On a robot's turning column, one bracket must hold two cable clips. Measure from the column's vertical axis and from the top of its machined plate.

Clip one holds the bundle upright on the axis, at z = 140 mm. It sits on a face at x = 16.8 that looks towards the axis, with its M6 screw at y = -23.5. Below it the bundle twists ±170°.

Clip two holds a 36 mm sleeve that leaves sideways, dipping 12° towards -y. It sits on a face at x = -53 that looks to the rear, with its M6 screw at y = -52.6, z = 59.4.

Keep clear of a cable guide, 66 mm across and 10 high, on the axis, and of a motor on the +y side: beside clip one's face its body begins at y = 47 and reaches up to z = 130. The cables weigh under 2 kg but swing with the arm. Oil mist; 400 a year.

Both clip faces are upright and look the same way, 70 mm apart, so a U of bent sheet gives both from one blank. I use 5 mm S235: the M6 clip screws then get five turns of thread in the sheet itself.

The foot is 26 mm wide and lies between y = -62 and -36, which leaves 3 mm to the cable guide. Two M5 screws hold it to the plate. The short rear leg rises to z = 67 and takes the sleeve's clip.

The tall leg has to come back towards the axis, so it steps sideways as it rises and widens to nearly 30 mm. It ends in a crossbar from z = 130 to 148, which stops at y = 36, short of the motor's body, and carries the upper clip.

The piece is laser cut, bent twice and tumbled, so that no sharp edge meets a swinging cable. Paint protects it from the mist.

The part in build123d (millimetres):

```python
"""Tie post. The column's axis is x = y = 0, but z counts from the floor under the robot: the top of the plate lies at z = 330."""

import math
from typing import NamedTuple
from build123d import *

STOCK = 3  # on cast faces that are machined
LEAD = 0.5  # lead-in chamfer
PITCH = {3: 0.5, 4: 0.7, 5: 0.8, 6: 1, 8: 1.25, 10: 1.5}
CLEAR = {3: 3.4, 4: 4.5, 5: 5.5, 6: 6.6, 8: 9, 10: 11}
SINK = {3: 6, 4: 8, 5: 10, 6: 11, 8: 14, 10: 17}


def top(z, x=0, y=0):
    return Plane((x, y, z), (1, 0, 0), (0, 0, 1))


def rear(x, y=0, z=0):
    return Plane((x, y, z), (0, -1, 0), (-1, 0, 0))


def swung(plane, angle):
    """The plane, turned about its normal."""
    return Plane(plane.location * Rot(0, 0, angle))


def box(x0, x1, y0, y1, r):
    return [(x0, y0, r), (x1, y0, r), (x1, y1, r), (x0, y1, r)]


class Seat(NamedTuple):
    """A bored seat under its mouth; cored: the diameter that is open before."""
    plane: Plane
    d: float
    depth: float
    cored: float = 0
    lead: float = LEAD


class Pad(NamedTuple):
    """A round face, machined down to the plane."""
    plane: Plane
    d: float
    cored: float = 0
    high: float = STOCK


class Undercut(NamedTuple):
    """The far side of a flange, faced in to a diameter."""
    plane: Plane
    d: float
    wide: float


class Flat(NamedTuple):
    """A face or pocket, machined down to the plane."""
    plane: Plane
    corners: list
    high: float = STOCK


class Groove(NamedTuple):
    """One pass of a cutter along the plane's x axis: a keyseat or channel, or without a width the 90 degree notch of a zero mark."""
    plane: Plane
    start: float
    stop: float
    depth: float = 1.5
    width: float = 0


class Holes(NamedTuple):
    """Drilled holes; with a pitch they are tapped to depth and drilled to drilled."""
    plane: Plane
    spots: list
    d: float
    depth: float
    pitch: float = 0
    drilled: float = 0
    sink: tuple = ()
    reamed: bool = False


class Screws(NamedTuple):
    """A screwed joint: the plane is the face of the tapped piece, grip what lies under the heads."""
    plane: Plane
    spots: list
    m: int
    length: int
    grip: float
    button: bool = False

    def tapped(self, plane=None):
        depth = math.ceil(self.length - self.grip + 2 * PITCH[self.m])
        return Holes(plane or self.plane, self.spots, self.m, depth, PITCH[self.m], depth + 2 * PITCH[self.m])

    def clear(self, plane=None, sunk=0):
        return Holes((plane or self.plane).offset(self.grip + sunk), self.spots, CLEAR[self.m], self.grip + sunk + 0.5, sink=(SINK[self.m], sunk) if sunk else ())


class Flange(NamedTuple):
    """A flange on the edge a to b of a sheet. Its corners, holes and lips are measured along that edge and out from the bend; a lip's angle counts the other way round."""
    a: tuple
    b: tuple
    angle: float
    corners: list
    holes: list = ()
    lips: list = ()


class Sheet(NamedTuple):
    """A sheet on a plane; holes are (x, y, diameter), windows lists of corners."""
    plane: Plane
    t: float
    corners: list
    holes: list = ()
    flanges: list = ()
    windows: list = ()


class Clip(NamedTuple):
    """A rubber-lined P-clip, with legs so long that the screw head clears the loop: it stands on z = 0, the bundle runs along y, and its screw and the legs' end lie on the x axis."""
    d: int
    screw: float
    end: float
    run: float
    arc: int
    band: int = 12
    t: float = 0.8
    liner: float = 1.5
    m: int = 5

    @property
    def rise(self):
        return self.d / 2 + self.liner + self.t

    def screws(self, plane):
        return Screws(plane, [(self.screw, 0)], self.m, 8, 2 * self.t + 0.2, True)


HIGH_CLIP, LOOP_CLIP = Clip(28, 23.5, 31, 10, 304, 15, 1, 1.8, 6), Clip(35, 27, 34.5, 11.4, 308, 15, 1, 1.8, 6)
HIGH_CLIP_Z = 470
HIGH_CLIP_AT = rear(HIGH_CLIP.rise, 0, HIGH_CLIP_Z)
HIGH_CLIP_SCREW = HIGH_CLIP.screws(HIGH_CLIP_AT)
PLATE_TOP = 330
POST_T, POST_REAR, POST_Y, POST_W, POST_END_Y, LOOP_DIP = 5, -53, -62, 26, 36, 12
LOOP_CLIP_AT = swung(rear(POST_REAR, -47, 363), 90 - LOOP_DIP)
LOOP_CLIP_SCREW = LOOP_CLIP.screws(LOOP_CLIP_AT)
TIE_POST_SCREWS = Screws(top(PLATE_TOP), [(x, POST_Y + POST_W / 2) for x in (-27, -1)], 5, 14, POST_T)
POST_FOOT, POST_BENDS = PLATE_TOP + 2 * POST_T, (POST_REAR + 2 * POST_T, HIGH_CLIP.rise - POST_T)
POST_BEAM, POST_REACH = HIGH_CLIP_Z - POST_FOOT, POST_END_Y - POST_Y
TIE_POST = Sheet(  # its tall leg carries the upper clip on the column's axis, its short leg the clip of the sleeve that leaves sideways
    TIE_POST_SCREWS.plane, POST_T, box(*POST_BENDS, POST_Y, POST_Y + POST_W, 0), [(x, y, CLEAR[5]) for x, y in TIE_POST_SCREWS.spots],
    [Flange((POST_BENDS[0], POST_Y + POST_W), (POST_BENDS[0], POST_Y), 90, [(0, 0, 0), (POST_W, 0, 0), (POST_W, 57, 6), (0, 57, 6)]),
     Flange((POST_BENDS[1], POST_Y), (POST_BENDS[1], POST_Y + POST_W), 90,
            [(0, 0, 0), (POST_W, 0, 0), (POST_W, 14, 6), (54, 38, 6), (54, POST_BEAM - 10, 6), (POST_REACH, POST_BEAM - 10, 6),
             (POST_REACH, POST_BEAM + 8, 6), (27, POST_BEAM + 8, 6), (25, 62, 10), (0, 30, 10)])])
TIE_POST_TAPS = [HIGH_CLIP_SCREW.tapped(), LOOP_CLIP_SCREW.tapped()]


def outline(corners, inset=0):
    """A face through corners (x, y, radius) that run anticlockwise, moved in by inset."""
    points, arcs = [Vector(x, y) for x, y, _ in corners], []
    for k, p in enumerate(points):
        a, b = (p - points[k - 1]).normalized(), (points[(k + 1) % len(points)] - p).normalized()
        side, in_a, in_b = math.copysign(1, a.cross(b).Z), Vector(-a.Y, a.X), Vector(-b.Y, b.X)
        r = side * max(corners[k][2] - side * inset, 1) if corners[k][2] else 0
        centre = p + (in_a + in_b) * ((inset + r) / (1 + a.dot(b)))
        arcs.append([centre - n * r for n in (in_a, (in_a + in_b).normalized(), in_b)])
    edges = []
    for k, arc in enumerate(arcs):
        edges.append(Edge.make_line(arcs[k - 1][2], arc[0]))
        if corners[k][2]:
            edges.append(Edge.make_three_point_arc(*arc))
    return Face(Wire(edges))


def disc(d):
    return Face(Wire.make_circle(d / 2))


def prism(plane, face, low, high):
    return Solid.extrude(plane.offset(low) * face, plane.z_dir * (high - low))


def revolved(points, plane=Plane.XY):
    """The solid that points (radius, z) sweep about the plane's normal."""
    return plane * Solid.revolve(Face(Wire.make_polygon([(r, 0, z) for r, z in points])), 360, Axis.Z)


def groove_cutter(groove):
    with BuildPart() as cut:
        for z in (-groove.depth, 2):
            with BuildSketch(top(z, (groove.start + groove.stop) / 2)):
                SlotCenterToCenter(groove.stop - groove.start, groove.width or 2 * (z + groove.depth) + 0.1)
        loft()
    return groove.plane * cut.solid()


def cutters(features):
    """The metal that seats, pads, flats, grooves and holes take away."""
    solids = []
    for f in features:
        if isinstance(f, Flat):
            solids.append(prism(f.plane, outline(f.corners), 0, f.high + 1))
        elif isinstance(f, Pad):
            solids.append(prism(f.plane, disc(f.d), 0, f.high + 1))
        elif isinstance(f, Undercut):
            solids.append(revolved([(f.d / 2, 0), (f.d, 0), (f.d, -f.wide), (f.d / 2, -f.wide)], f.plane))
        elif isinstance(f, Groove):
            solids.append(groove_cutter(f))
        elif isinstance(f, Seat):
            mouth = [(f.d / 2, -f.lead), (f.d / 2 + f.lead + 0.2, 0.2)] if f.lead else [(f.d / 2, 0.2)]
            solids.append(revolved([(0, -f.depth), (f.d / 2, -f.depth), *mouth, (0, 0.2)], f.plane))
        else:
            r, core, end = f.d / 2, drill_size(f) / 2, f.drilled or f.depth
            shank = [(0, -end - 0.6 * core), (core, -end)] + ([(core, -f.depth), (r, -f.depth)] if f.drilled else [])
            mouth = [(r, -f.sink[1]), (f.sink[0] / 2, -f.sink[1]), (f.sink[0] / 2, 1)] if f.sink else [(r, 1)]
            hole = revolved((shank if r else []) + mouth + [(0, 1)])
            solids += [f.plane.location * Pos(x, y) * hole for x, y in f.spots]
    return solids


def drill_size(holes):
    return round(holes.d - holes.pitch + 0.01, 1) if holes.pitch else round(holes.d, 1) - (0.2 if holes.d < 13 else 0.25) * holes.reamed


def flange_frames(sheet, flange):
    """The axis of a flange's bend, and its plane before bending. The inner radius is one thickness."""
    along = (Vector(flange.b) - Vector(flange.a)).normalized()
    return Axis((*flange.a, 2 * sheet.t if flange.angle > 0 else -sheet.t), -along), Plane((*flange.a, sheet.t), along, (0, 0, -1))


def pierced(corners, holes, windows=()):
    return Face(outline(corners).outer_wire(), [Pos(x, y) * Wire.make_circle(d / 2) for x, y, d in holes] + [outline(w).outer_wire() for w in windows])


def sheet_piece(sheet, tapped=()):
    leaves = [sheet_piece(Sheet(flange_frames(sheet, f)[1], sheet.t, f.corners, f.holes, f.lips)) for f in sheet.flanges]
    with BuildPart() as piece:
        add(prism(sheet.plane, pierced(sheet.corners, sheet.holes, sheet.windows), 0, sheet.t))
        for flange, leaf in zip(sheet.flanges, leaves):
            axis, _ = flange_frames(sheet, flange)
            root = Face(Wire.make_polygon([(*flange.a, 0), (*flange.b, 0), (*flange.b, sheet.t), (*flange.a, sheet.t)]))
            add(sheet.plane * Solid.revolve(root, abs(flange.angle), axis if flange.angle > 0 else -axis))
            add(sheet.plane * leaf.solid().rotate(axis, flange.angle))
        if tapped:
            add(cutters(tapped), mode=Mode.SUBTRACT)
    return piece.part


sheet = TIE_POST
tapped = TIE_POST_TAPS

leaves = [sheet_piece(Sheet(flange_frames(sheet, f)[1], sheet.t, f.corners, f.holes, f.lips)) for f in sheet.flanges]
with BuildPart() as piece:
    add(prism(sheet.plane, pierced(sheet.corners, sheet.holes, sheet.windows), 0, sheet.t))
    for flange, leaf in zip(sheet.flanges, leaves):
        axis, _ = flange_frames(sheet, flange)
        root = Face(Wire.make_polygon([(*flange.a, 0), (*flange.b, 0), (*flange.b, sheet.t), (*flange.a, sheet.t)]))
        add(sheet.plane * Solid.revolve(root, abs(flange.angle), axis if flange.angle > 0 else -axis))
        add(sheet.plane * leaf.solid().rotate(axis, flange.angle))
    if tapped:
        add(cutters(tapped), mode=Mode.SUBTRACT)

result = piece.part
```
